- Covers the end of a motor that stands out of a round drum on a robot's elbow.
- Datum: drum axis; the drum's machined rim is z = 0, outward positive.
- Drum: outer radius 68. M4 threads, 10 mm deep, on a 117 mm circle at 29°, 119°, 209° and 299°.
- Motor: 40 mm square, corners cut to Ø51, its axis 37.5 mm from the drum's at 254°. It ends at z = 48.
- A neighbouring cover, 12 mm high, wraps round the drum at radius 68.4.
- The reducer's grease nipple stands inside the drum, 31 mm out at 38°, its tip 64.5 mm below the rim. A thin grease nozzle must reach it through the cap's end without the cap coming off. It enters 36 mm out at 38° and leans 2.5°, its tip toward the axis. An 8 mm rubber plug closes that way.
- Setting: indoors, dusty, occasional knocks; the motor runs warm.
- Required yearly: 600.

The motor's end at 48 mm sets the height. I make the cap 52 mm high with a 2.5 mm wall, so 1.5 mm stays free above the motor. That is tight, and the motor's real length must be checked.

The outside starts at radius 68, flush with the drum and 0.4 mm inside the neighbouring cover. Draft of 1.2° narrows it toward the end. The motor's far corners lie 60 mm from the drum axis, and the wall's inside is still beyond 64 near the top.

The threads lie down at the rim, so long M4 screws run through four tall bosses, with the heads sunk 4.4 mm into the end face. Ribs to the wall would leave slivers of core too slender to last beside bosses this tall, so I leave them out.

An 8 mm hole in the end lets the grease nozzle in. ABS, injection moulded, gives bosses, wells and shell in one shot.

The part in build123d (millimetres):

```python
"""Drum cap. Covers the J3 motor. A thin nozzle reaches the reducer's grease nipple through its plugged hole."""

import math
from build123d import *

DRAFT = 1.2
COVER_WALL = 2.5
WELL = 4.4
CLEAR = {3: 3.4, 4: 4.5, 5: 5.5, 6: 6.6, 8: 9}
HEAD = {3: 5.5, 4: 7, 5: 8.5, 6: 10, 8: 13}  # ISO 4762
ELBOW_RIM = 52
DRUM_R = 68
DRUM_FACE = 104
DRUM_PCD, DRUM_FIRST, DRUM_PLUG, PLUG_D = 117, 29, (36, 38), 8
HIGH = (Align.CENTER, Align.CENTER, Align.MAX)


def polar(radius, angle):
    return radius * math.cos(math.radians(angle)), radius * math.sin(math.radians(angle))


def bolt_circle(pcd, count, first=0):
    return [polar(pcd / 2, first + 360 * k / count) for k in range(count)]


def four(width, height):
    return [(-width / 2, -height / 2), (width / 2, -height / 2), (width / 2, height / 2), (-width / 2, height / 2)]


def turned(profile):
    """A body of revolution about z through (diameter, z) points."""
    with BuildPart() as body:
        with BuildSketch(Plane.XZ):
            Polygon(*[(d / 2, z) for d, z in profile], align=None)
        revolve(axis=Axis.Z)
    return body.part


def outline(corners):
    """A polygon through (x, y, corner radius) points, counter-clockwise."""
    with BuildSketch() as shape:
        Polygon(*[c[:2] for c in corners], align=None)
        for x, y, radius in corners:
            if radius:
                fillet(shape.vertices().sort_by_distance((x, y, 0))[0], radius)
    return shape.sketch


def drafted(shape, start, end, edge=0, draft=DRAFT):
    """A sketch drawn from z = start to z = end, narrowing by the draft, with its far edge rounded."""
    with BuildPart() as body:
        extrude(shape, amount=abs(end - start), taper=draft)
        if edge:
            fillet(body.faces().sort_by(Axis.Z)[-1].edges(), edge)
    solid = body.part.solid()
    return (solid if end > start else solid.mirror(Plane.XY)).translate((0, 0, start))


def disc(radius, at=(0, 0)):
    with BuildSketch() as shape:
        with Locations(at):
            Circle(radius)
    return shape.sketch


def screw_well(screw, seat, top):
    """The tapered hole of a screw up to its seat, and the well for its head above."""
    mouth = HEAD[screw] + 1
    return turned([(0, 0), (CLEAR[screw] + 0.02 * seat, 0), (CLEAR[screw], seat), (mouth, seat), (mouth + 0.02 * (top + 1 - seat), top + 1), (0, top + 1)])


def cover(shape, height, edge, screws, screw=4, well=WELL, draft=DRAFT):
    """A moulded shell on z = 0, with a boss and a sunk seat for each screw."""
    with BuildSketch() as inside:
        add(shape)
        offset(amount=-COVER_WALL)
    seat, mouth = height - well, HEAD[screw] + 1
    boss = turned([(0, 0), (2 * screw + 0.5, 0), (2 * screw + 0.5 + 0.02 * seat, seat - 2), (mouth + 4.6, seat - 2), (mouth + 4.7 + 0.025 * well, height), (0, height)])
    with BuildPart() as room:
        add(drafted(inside.sketch, 0, height - COVER_WALL, edge - COVER_WALL, draft))
        with Locations(*screws):
            add(boss, mode=Mode.SUBTRACT)
        for x, y in screws if 3 * screw < seat < 8 * screw else []:  # a rib ties a boss to the wall, unless the core would be too slender beside it
            reach = shape.face().outer_wire().closest_points(Vertex(x, y, 0))[0] - Vector(x, y)
            rib = Pos(Vector(x, y) + reach / 2) * Rot(0, 0, math.degrees(math.atan2(reach.Y, reach.X)))
            add(rib * drafted(outline([(u, v, 0) for u, v in four(reach.length, 1.4 + 0.02 * height)]), height, 1, 0, 0.6), mode=Mode.SUBTRACT)
    with BuildPart() as shell:
        add(drafted(shape, 0, height, edge, draft))
        add(room.part, mode=Mode.SUBTRACT)
        with Locations(*screws):
            add(screw_well(screw, seat, height), mode=Mode.SUBTRACT)
    return shell.part


DRUM_SCREWS = bolt_circle(DRUM_PCD, 4, DRUM_FIRST)

height = DRUM_FACE - ELBOW_RIM
with BuildPart() as cap:
    add(cover(disc(DRUM_R), height, 4, DRUM_SCREWS))
    with Locations((*polar(*DRUM_PLUG), height)):
        Cylinder(PLUG_D / 2, COVER_WALL, align=HIGH, mode=Mode.SUBTRACT)

result = cap.part
```
